- Encloses a solenoid's winding, keeps water out, sheds its heat and lets the coil plug into a valve.
- Datum: the tube's axis and the body's end face; outward positive.
- Room: mounting pad 35 below the axis, cable gland 39 above, width 70.
- Inside: steel shell 62 across, from 3 to 69, with washers of 31.3 bore that guide the coil on a 31 mm tube.
- The body's face ends 32 above the axis, less a 0.3 chamfer. Seal: O-ring 58 x 1.5.
- Two pins, 23 above the axis, reach −10.5. They enter an 11 mm hole, where a 7.8 mm nose ends at −6.1.
- Far end: nut face 38 across at 80.5; O-ring 31 x 2 on the tube.
- The coil must not turn. 28 W cold, held on for hours, hosed down.
- 40,000 a year.

Heat and water rule here, so BMC, a thermoset that doesn't soften, is injection-moulded round the wound coil and its steel.

The block is 69.6 x 68 at the body, so it stays 1 mm above the pad. It narrows outward to a 39 mm square, and these slopes serve as draft. Four cored holes, 24 deep, thin out the corners.

The face groove is 59 mm inside, 2.1 wide and 1.15 deep. It stretches its ring slightly, so the ring stays in place, and its outer edge at radius 31.6 just stays on the flat of the body. At the far end a recess of 34.2 squeezes the tube's ring by 20% and leaves 215 mm² under the nut.

A shroud of 10.8 mm, 11 long, covers the pins' tips and fits the body's hole, so it also stops the coil from turning. The casing's own bore is 32, wider than the washers', so steel and not resin does the guiding.

The part in FreeCAD (millimetres):

```python
"""Coil casing."""

import FreeCAD as App
import Part
from FreeCAD import Vector
from math import cos, radians, sin, sqrt, tan

LEAD_R = 23
LEAD_D = 11
COIL_W, COIL_H, COIL_L = 69.6, 68, 80.5
FACET_Z, WAIST_Z, WAIST_W, WAIST_H, WAIST_FLAT, COIL_END = 3, 69.5, 67.5, 66, 30, 39  # square, octagon, small square
CASING_BORE = 32
DRAFT = 1
YOKE_Z, YOKE_D, YOKE_BORE, FLUX_D, FLUX_T, BOBBIN_L = 3, 62, 56.4, 58.3, 5, 56
BOBBIN_Z, YOKE_L, FLUX_SEAT_D = YOKE_Z + FLUX_T, BOBBIN_L + 2 * FLUX_T, FLUX_D + 0.2
INLET_D, INLETS = 10, [(45, 22), (135, 44), (225, 22), (315, 44)]  # the resin's ways through the yoke: angle, z
FLANGE_D, FLANGE_T, THICK_FLANGE_T, FLANGE_TAPER, BARREL_D = 55.8, 1.6, 3, 0.2, 34
WINDING_L = BOBBIN_L - THICK_FLANGE_T - FLANGE_T
WINDING_D = 53.6
WIRE_D = 0.5
TOWER_L = 13.8
TOWER_W = 4.4
TOWER_H = 3
PIN_SEAT = 4
SLIT_X = 4.4
WRAP_L = 1.5
GAP_W, GAP_Y, GAP_R = TOWER_L + 0.4, LEAD_R - TOWER_W / 2 - 0.1, 2  # the flux washer's notch for the tower
COIL_PIN_D, COIL_PIN_X, COIL_PIN_OUT, COIL_PIN_TIP, COLLAR_D, COLLAR_T = 1.5, 1.8, 10.5, 0.3, 2.5, 0.8
COIL_PIN_L = COIL_PIN_OUT + BOBBIN_Z - TOWER_H + PIN_SEAT
COLLAR_Z = COIL_PIN_L - PIN_SEAT - COLLAR_T
SHROUD_D, SHROUD_L, SHROUD_BORE, SHROUD_FLOOR, SHROUD_LEAD = LEAD_D - 0.2, 11, 8.1, 5.2, 0.6
FACE_GROOVE_D, FACE_GROOVE_W, FACE_GROOVE_DEPTH = 59, 2.1, 1.15  # stretches its ring 2%
NUT_SEAL_D, NUT_SEAL_DEPTH = 34.2, 2.5  # squeezes its ring 20% on the tube
CORING_R, CORING_D, CORING_DEPTH = 37.5, 8, 24


def slope(degrees):
    return tan(radians(degrees))


def four(x, y):
    return [(x, y), (-x, y), (-x, -y), (x, -y)]


def turned(*steps):
    """A round solid about z, through its (diameter, z) corners."""
    points = [Vector(d / 2, 0, z) for d, z in steps]
    face = Part.Face(Part.makePolygon(points + points[:1]))
    return face.revolve(Vector(0, 0, 0), Vector(0, 0, 1), 360)


def ring(outside, bore, length):
    return Part.makeCylinder(outside / 2, length).cut(Part.makeCylinder(bore / 2, length))


def rod(d, length, edge):
    solid = Part.makeCylinder(d / 2, length)
    return solid.makeChamfer(edge, [e for e in solid.Edges if isinstance(e.Curve, Part.Circle)])


def winding_resin():
    """The resin round the winding, between the bobbin's flanges."""
    inner, outer = [FLANGE_TAPER * (d - BARREL_D) / (FLANGE_D - BARREL_D) for d in (WINDING_D, YOKE_BORE)]
    near, far = THICK_FLANGE_T, THICK_FLANGE_T + WINDING_L
    return turned((WINDING_D, near - inner), (YOKE_BORE, near - outer), (YOKE_BORE, far + outer), (WINDING_D, far + inner))


def winding_leads():
    """The winding's start and finish, led down from the slits and wrapped round the pins."""
    slit, wrap = THICK_FLANGE_T / 2, -TOWER_H - COLLAR_T - WRAP_L / 2
    leads = []
    for side in (1, -1):
        x = side * SLIT_X
        start, end = Vector(x, LEAD_R, slit), Vector(side * COIL_PIN_X, LEAD_R, wrap)
        bend_start = Vector(x, LEAD_R, wrap + WIRE_D)
        bend_end = Vector(x - side * WIRE_D, LEAD_R, wrap)
        inset = WIRE_D * (1 - sqrt(0.5))
        bend_middle = Vector(x - side * inset, LEAD_R, wrap + inset)
        way = Part.Wire([
            Part.LineSegment(start, bend_start).toShape(),
            Part.Arc(bend_start, bend_middle, bend_end).toShape(),
            Part.LineSegment(bend_end, end).toShape(),
        ])
        profile = Part.Wire(Part.makeCircle(WIRE_D / 2, start, Vector(0, 0, 1)))
        lead = way.makePipeShell([profile], True, False)
        turns = Part.makeCylinder(COIL_PIN_D / 2 + WIRE_D, WRAP_L, end - Vector(0, 0, WRAP_L / 2))
        leads.append(lead.fuse(turns))
    return leads


def make_coil_pin():
    pin = rod(COIL_PIN_D, COIL_PIN_L, COIL_PIN_TIP)
    return pin.fuse(Part.makeCylinder(COLLAR_D / 2, COLLAR_T, Vector(0, 0, COLLAR_Z)))


def inlets():
    holes = []
    for angle, z in INLETS:
        out = Vector(cos(radians(angle)), sin(radians(angle)), 0)
        holes.append(Part.makeCylinder(INLET_D / 2, (YOKE_D - YOKE_BORE) / 2 + 1,
                                       out * (YOKE_BORE / 2 - 0.6) + Vector(0, 0, z), out))
    return holes


def washer_notch():
    notch = Part.makeBox(GAP_W, FLUX_D / 2, FLUX_T, Vector(-GAP_W / 2, GAP_Y, 0))
    notch = notch.makeFillet(GAP_R, [e for e in notch.Edges if e.BoundBox.ZLength > FLUX_T / 2])
    return notch.common(Part.makeCylinder(FLUX_SEAT_D / 2, FLUX_T))


def rectangle(width, height, z):
    points = [Vector(x, y, z) for x, y in four(width / 2, height / 2)]
    return Part.makePolygon(points + points[:1])


def beyond_facet(a, b, c):
    """What lies outside the plane through three corners, facing away from the coil's middle."""
    a, b, c = Vector(*a), Vector(*b), Vector(*c)
    normal = (b - a).cross(c - a)
    if normal.dot(a - Vector(0, 0, COIL_L / 2)) < 0:
        normal = normal * -1
    waste = Part.makeBox(2 * COIL_L, 2 * COIL_L, COIL_L, Vector(-COIL_L, -COIL_L, 0))
    waste.Placement = App.Placement(a, App.Rotation(Vector(0, 0, 1), normal))
    return waste


def coil_block():
    """The faceted outside of the coil."""
    flat, end, part = WAIST_FLAT / 2, COIL_END / 2, FACET_Z / WAIST_Z
    waist = rectangle(WAIST_W, WAIST_H, WAIST_Z)
    lower = Part.makeLoft([rectangle(COIL_W, COIL_H, 0), waist], True)
    upper = Part.makeLoft([waist, rectangle(COIL_END, COIL_END, COIL_L)], True)
    block = lower.fuse(upper).removeSplitter()
    for sx, sy in four(1, 1):
        apex = (sx * (COIL_W + (WAIST_W - COIL_W) * part) / 2, sy * (COIL_H + (WAIST_H - COIL_H) * part) / 2, FACET_Z)
        crease = (sx * WAIST_W / 2, sy * flat, WAIST_Z), (sx * flat, sy * WAIST_H / 2, WAIST_Z)
        for tip in (apex, (sx * end, sy * end, COIL_L)):
            block = block.cut(beyond_facet(tip, *crease))
    return block


def coil_pins():
    pin = make_coil_pin()
    return [pin.translated(Vector(x, LEAD_R, -COIL_PIN_OUT)) for x in (-COIL_PIN_X, COIL_PIN_X)]


top, seal, lean = YOKE_Z + YOKE_L, COIL_L - NUT_SEAL_DEPTH, 2 * slope(DRAFT)
casing = coil_block()
# room of the yoke, tube bore and seat of the nut's seal
casing = casing.cut(turned((0, 0), (CASING_BORE + YOKE_Z * lean, 0), (CASING_BORE, YOKE_Z), (YOKE_D, YOKE_Z), (YOKE_D, top),
                           (CASING_BORE, top), (CASING_BORE + (seal - top) * lean, seal), (NUT_SEAL_D, seal),
                           (NUT_SEAL_D, COIL_L), (0, COIL_L)))
casing = casing.cut(ring(FACE_GROOVE_D + 2 * FACE_GROOVE_W, FACE_GROOVE_D, FACE_GROOVE_DEPTH))
# cored corners
for angle in (45, 135, 225, 315):
    place = Vector(CORING_R * cos(radians(angle)), CORING_R * sin(radians(angle)), 0)
    casing = casing.cut(Part.makeCone(CORING_D / 2, CORING_D / 2 - CORING_DEPTH * slope(2 * DRAFT), CORING_DEPTH, place))
tip, bore = SHROUD_D - SHROUD_L * lean / 2, SHROUD_BORE - (SHROUD_L - SHROUD_FLOOR) * lean / 2
# shroud that guards the pins and keys the coil
shroud = turned((0, 0), (SHROUD_D, 0), (tip, SHROUD_LEAD - SHROUD_L), (tip - 2 * SHROUD_LEAD, -SHROUD_L),
                (SHROUD_BORE, -SHROUD_L), (bore, -SHROUD_FLOOR), (0, -SHROUD_FLOOR))
casing = casing.fuse(shroud.translated(Vector(0, LEAD_R, 0)))
# resin round the winding, in the yoke's inlets and in the washers' notches
casing = casing.fuse(winding_resin().translated(Vector(0, 0, BOBBIN_Z)))
for inlet in inlets():
    casing = casing.fuse(inlet.translated(Vector(0, 0, YOKE_Z)))
for z in (YOKE_Z, top - FLUX_T):
    casing = casing.fuse(washer_notch().translated(Vector(0, 0, z)))
casing = casing.removeSplitter()
# room of the tower; what creeps into slits and slip fits is left out
casing = casing.cut(Part.makeBox(GAP_W, 2 * (LEAD_R - GAP_Y), TOWER_H, Vector(-GAP_W / 2, GAP_Y, BOBBIN_Z - TOWER_H)))
for lead in winding_leads():
    casing = casing.cut(lead.translated(Vector(0, 0, BOBBIN_Z)))
for pin in coil_pins():
    casing = casing.cut(pin)

result = casing.removeSplitter()
Part.show(result)
```
